- A small door in a robot's rear panel. It carries the backup battery, so that a technician can change it without removing the panel.
- Datum: centre of the panel's window, which is 58 wide and 21 high.
- The panel has M3 threads at x = ±34, y = 0. A 1 mm rubber seal lies between door and panel.
- The battery holder, 56.5 × 19.9, is screwed to the door's inner face by two countersunk M3 × 6 at x = ±15. Its floor is 2.5 thick.
- The hexagon of a fitting on the panel comes up to y = −16.
- Coolant splash and dust outside. One per robot, 400 a year.

The door must cover a 58 × 21 mm window, press a seal evenly with only two screws, and hold the battery. A flat steel plate does all three. At 4 mm it stays flat between screws 68 mm apart, and it gives the holder's M3 screws seven turns of thread. The holder's screws reach about 3.6 mm into it, so they do not stand out at the front. The threads run right through and need sealing with thread locker.

It is 78 × 29 mm. That laps the window by 4 mm above and below and by 10 mm at the ends, where the screws are, and leaves 1.5 mm to the fitting below. The fixing holes are 4 mm for M3, so the door can shift 0.5 mm while the holder finds its way through the window. The plate is laser cut, tapped in a jig and zinc plated.

The model, in build123d:

```python
"""Cell hatch."""

import math
from typing import NamedTuple
from build123d import *

STOCK = 2  # on cast faces that are machined
LEAD_IN, DRILL_POINT = 0.5, 0.3  # chamfer of a seat; height of a drill's point over its diameter
PITCH = {3: 0.5, 4: 0.7, 5: 0.8, 6: 1, 8: 1.25, 12: 1, 16: 1.5, 24: 1.5}
CLEAR = {3: 3.4, 4: 4.5, 5: 5.5, 6: 6.6, 10: 11}
PANEL_THICK = 4
HATCH, HATCH_WINDOW, HATCH_HOLES = (78, 29), (58, 21), 68  # carries the cell, and comes off the panel from outside
BAR_HOLES = 63


def rim(circles, inset=0.0, z=0.0):
    """The outline that runs anticlockwise round circles (x, y, r) like a belt; it is hollow where r is negative."""
    wheels, runs = [(Vector(x, y, z), r - inset) for x, y, r in circles], []
    for (a, r), (b, s) in zip(wheels, wheels[1:] + wheels[:1]):
        turn = math.atan2((b - a).Y, (b - a).X) - math.acos((r - s) / (b - a).length)
        out = Vector(math.cos(turn), math.sin(turn))
        runs.append((a + out * r, b + out * s))
    return Wire([edge for (p, q), (after, _) in zip(runs, runs[1:] + runs[:1])
                 for edge in (Edge.make_line(p, q), Edge.make_tangent_arc(q, q - p, after))])


def oblong(x0, x1, y0, y1, r):
    """Circles for the rim of a rectangle with round corners."""
    return [(x0 + r, y0 + r, r), (x1 - r, y0 + r, r), (x1 - r, y1 - r, r), (x0 + r, y1 - r, r)]


def half_section(*profile):
    """A sketch through points (r, z), to revolve about Z."""
    return Face(Wire.make_polygon([(r, 0, z) for r, z in profile]))


def turned(*profile):
    return Solid.revolve(half_section(*profile), 360, Axis.Z)


WAYS = {"+X": ((1, 0, 0), (0, 1, 0)), "-X": ((-1, 0, 0), (0, 1, 0)), "+Y": ((0, 1, 0), (1, 0, 0)),
        "-Y": ((0, -1, 0), (1, 0, 0)), "+Z": ((0, 0, 1), (1, 0, 0)), "-Z": ((0, 0, -1), (1, 0, 0))}


def at(x, y, z, up="+Z"):
    """A place whose z points along up."""
    z_dir, x_dir = WAYS[up] if up in WAYS else (up, (0, 0, 1))
    return Location(Plane((x, y, z), x_dir=x_dir, z_dir=z_dir))


class Holes(NamedTuple):
    """Holes that run down the z of each place. kind: "clear", "blind", "fit" (H7), "reamed" (blind H7), "tap" (blind) or "tap through"."""
    name: str
    places: list
    d: float
    deep: float
    kind: str = "clear"
    mouth: float = 0  # diameter of a 90 degree countersink or lead-in

    @property
    def threaded(self):
        return self.deep + (2 * PITCH[self.d] if self.kind == "tap through" else 0)

    @property
    def drilled(self):
        return self.threaded + (3.2 * PITCH[self.d] + 0.1 * self.d if "tap" in self.kind else 1 + DRILL_POINT * self.d if self.kind == "reamed" else 0)


class Seat(NamedTuple):
    """A flat face: what stands above the area, up to rise, is milled away."""
    name: str
    area: Face
    up: str
    rise: float = STOCK + 1


class Bevel(NamedTuple):
    """A 45 degree lead-in round the end of a spigot, which stands under its place."""
    name: str
    place: Location
    d: float
    size: float = LEAD_IN


def cutters(feature):
    """The solids that a seat, a bevel or a set of holes takes away."""
    if isinstance(feature, Seat):
        return [Solid.extrude(feature.area, Vector(WAYS[feature.up][0]) * feature.rise)]
    f, r = feature, feature.d / 2
    if isinstance(f, Bevel):
        return [f.place * turned((r + 0.2, -f.size - 0.2), (r + 0.2, 0.2), (r - f.size - 0.2, 0.2))]
    top = [(f.mouth / 2 + 0.6, 0.6), (r, r - f.mouth / 2)] if f.mouth else [(r, 0)]
    core = r - PITCH[f.d] / 2 if "tap" in f.kind else r - 0.1 if f.kind == "reamed" else 0
    point = [(core, -f.threaded), (core, DRILL_POINT * 2 * core - f.drilled)] if core else []
    hole = turned((0, top[0][1]), *top, (r, -f.threaded), *point, (0, -f.drilled))
    return [place * hole for place in f.places]


def machine(*features):
    """Cuts seats and holes into the part that is being built."""
    add([solid for feature in features for solid in cutters(feature)], mode=Mode.SUBTRACT)


HATCH_RIM, HATCH_OPENING = (oblong(-wide / 2, wide / 2, -high / 2, high / 2, r) for (wide, high), r in ((HATCH, 5), (HATCH_WINDOW, 2)))
HATCH_SPOTS = [(way * HATCH_HOLES / 2, 0) for way in (-1, 1)]


class Plate(NamedTuple):
    """What the laser cuts, and the holes that are drilled afterwards."""
    outline: Face
    thick: float
    holes: tuple = ()


def pierced(outline, *openings):
    """An outline less round holes (x, y, d) and other wires."""
    wires = [o if isinstance(o, Wire) else Wire.make_circle(o[2] / 2, Plane((o[0], o[1], 0))) for o in openings]
    return (outline - [Face(wire) for wire in wires]).face()


def tapped(name, spots, d, thick):
    return Holes(name, [at(x, y, thick) for x, y in spots], d, thick, "tap through")


HOLDER_SPOTS, BAR_SPOTS = ([(way * x, 0) for way in (-1, 1)] for x in (15, BAR_HOLES / 2))
HATCH_PLATE = Plate(pierced(Face(rim(HATCH_RIM)), *((x, y, CLEAR[3] + 0.6) for x, y in HATCH_SPOTS)), PANEL_THICK, (tapped("cell holder", HOLDER_SPOTS, 3, PANEL_THICK),))
sheet = HATCH_PLATE

with BuildPart() as piece:
    extrude(sheet.outline, amount=sheet.thick, dir=(0, 0, 1))
    if sheet.holes:
        machine(*sheet.holes)

result = piece.part
```
